Design the compound gear that drives the output of a sub-micro servo. It spins on a fixed Ø0.92 mm steel pin and rests on the Ø2.66 pinion end of another gear; that end is height 0. All sizes in mm.

- Driver: 8 teeth, module 0.3, 25°, shift +0.1, Ø3.05, 4.0 away toward −y, height 0 to 1.75.
- Driven, on the driver's axis: 19 teeth, module 0.3, 25°, shift −0.26, Ø6.04, height 1.75 to 4.85.
- Both ratios 19:8.
- The driver's own wheel, Ø6.26, turns on the same axis with its top at height 0.
- A fixed boss above ends at 4.95.
- At stall one tooth gives the driven wheel 26 N; up to 350 rpm.
- Greased, in damp air.
- Sideways play on the pin opens both meshes, so keep it under 0.05.

Yearly need: 100,000.

With 26 N on one tooth, a 3.1 mm face and module 0.3, the pinion's root sees about 80 MPa (Lewis factor near 0.35). Damp glass-filled nylon bears 110, while plain nylon or acetal would fail. So the gear is PA6-GF30.

The play limit decides the process. The gear is moulded solid, with its gate on the axis, and then drilled to 0.95 mm. That gives 0.03 mm of play, closer than a moulded bore would hold, and the drill removes the gate's mark. The bore runs the full 4.85 mm, which keeps the gear upright on its pin.

The wheel has 19 teeth and is 1.55 mm thick, the pinion 8 teeth and 3.2 mm long. Another wheel turns just below, so a hub 0.1 mm high lifts this one clear of it. The hub is only 1.6 mm across: that wheel's rim comes within 0.87 mm of the pin's axis.

The model, in CadQuery:

```python
"""Fourth gear. z = 0 is the wheel's underside, 0.1 above the brief's height 0, on which the hub rests."""

from math import acos, cos, hypot, pi, radians, sin, sqrt, tan
import cadquery as cq

LEAD_IN = 0.1
BOSS_NEAR_R = 0.8


class Stage:
    def __init__(self, module, pressure_angle, teeth, shifts, tips, centre):
        self.module, self.pressure_angle, self.teeth = module, pressure_angle, teeth
        self.shifts, self.tips, self.centre = shifts, tips, centre


STAGES = [
    Stage(0.15, 20, (10, 40), (0.15, -0.15), (1.88, 6.18), 3.75),
    Stage(0.2, 20, (10, 30), (0.15, -0.15), (2.48, 6.26), 4.0),
    Stage(0.25, 20, (8, 24), (0.4, -0.4), (2.66, 6.26), 4.0),
    *[Stage(0.3, 25, (8, 19), (0.1, -0.26), (3.05, 6.04), 4.0)] * 2,
]
BACKLASH = 0.1  # in modules
TIP_CLEARANCE = 0.05
LONG_PIN_BORE = 0.95
SECOND_Z = (14.55, 15.35, 16.45)
FOURTH_Z = (16.55, 18.1, 21.3)


def polar(r, angle):
    return (r * cos(angle), r * sin(angle))


def involute_gear(stage, member, aim):
    """The outline of a stage's pinion (member 0) or wheel (1), with a tooth that points to aim. Below the lowest contact the root is one arc."""
    module, teeth, shift, alpha = stage.module, stage.teeth[member], stage.shifts[member], radians(stage.pressure_angle)
    base_r, mate_base_r = (module * stage.teeth[k] / 2 * cos(alpha) for k in (member, 1 - member))
    tip_r, mate_tip_r = (stage.tips[k] / 2 for k in (member, 1 - member))
    root_r = stage.centre - mate_tip_r - TIP_CLEARANCE
    lowest_contact = sqrt(stage.centre**2 - (base_r + mate_base_r) ** 2) - sqrt(mate_tip_r**2 - mate_base_r**2)
    start_r = hypot(base_r, max(lowest_contact - TIP_CLEARANCE, 0))

    def half_tooth(r):
        roll = acos(min(base_r / r, 1))
        return (pi / 2 + 2 * shift * tan(alpha) - BACKLASH / 2) / teeth + tan(alpha) - alpha - tan(roll) + roll

    flank = [(r, half_tooth(r)) for r in (start_r, (start_r + tip_r) / 2, tip_r)]
    step, foot = 2 * pi / teeth, half_tooth(start_r)
    outline = cq.Workplane("XY").moveTo(*polar(start_r, radians(aim) - foot))
    for k in range(teeth):
        at = radians(aim) + k * step
        rising, falling = [polar(r, at - a) for r, a in flank], [polar(r, at + a) for r, a in flank[::-1]]
        outline = (
            outline.threePointArc(*rising[1:])
            .lineTo(*falling[0])
            .threePointArc(*falling[1:])
            .threePointArc(polar(root_r, at + step / 2), polar(start_r, at + step - foot))
        )
    return outline.close()


def pinion(stage, toward):
    return involute_gear(STAGES[stage], 0, toward)


def wheel(stage, toward):
    return involute_gear(STAGES[stage], 1, toward + 180 / STAGES[stage].teeth[1])


stage = 3
levels = FOURTH_Z
bore = LONG_PIN_BORE
driver_toward = 270
driven_toward = 270
hub_h = FOURTH_Z[0] - SECOND_Z[2]

bottom, wheel_top, top = levels
gear = (
    wheel(stage, driver_toward)
    .extrude(wheel_top - bottom)
    .union(pinion(stage + 1, driven_toward).extrude(top - wheel_top).translate((0, 0, wheel_top - bottom)))
    .union(cq.Workplane("XY").circle(BOSS_NEAR_R).extrude(-hub_h))
)
gear = gear.cut(cq.Workplane("XY", origin=(0, 0, -hub_h)).circle(bore / 2).extrude(top - bottom + hub_h))
gear = gear.faces("<Z").edges(cq.selectors.RadiusNthSelector(0)).chamfer(LEAD_IN)

result = gear
```
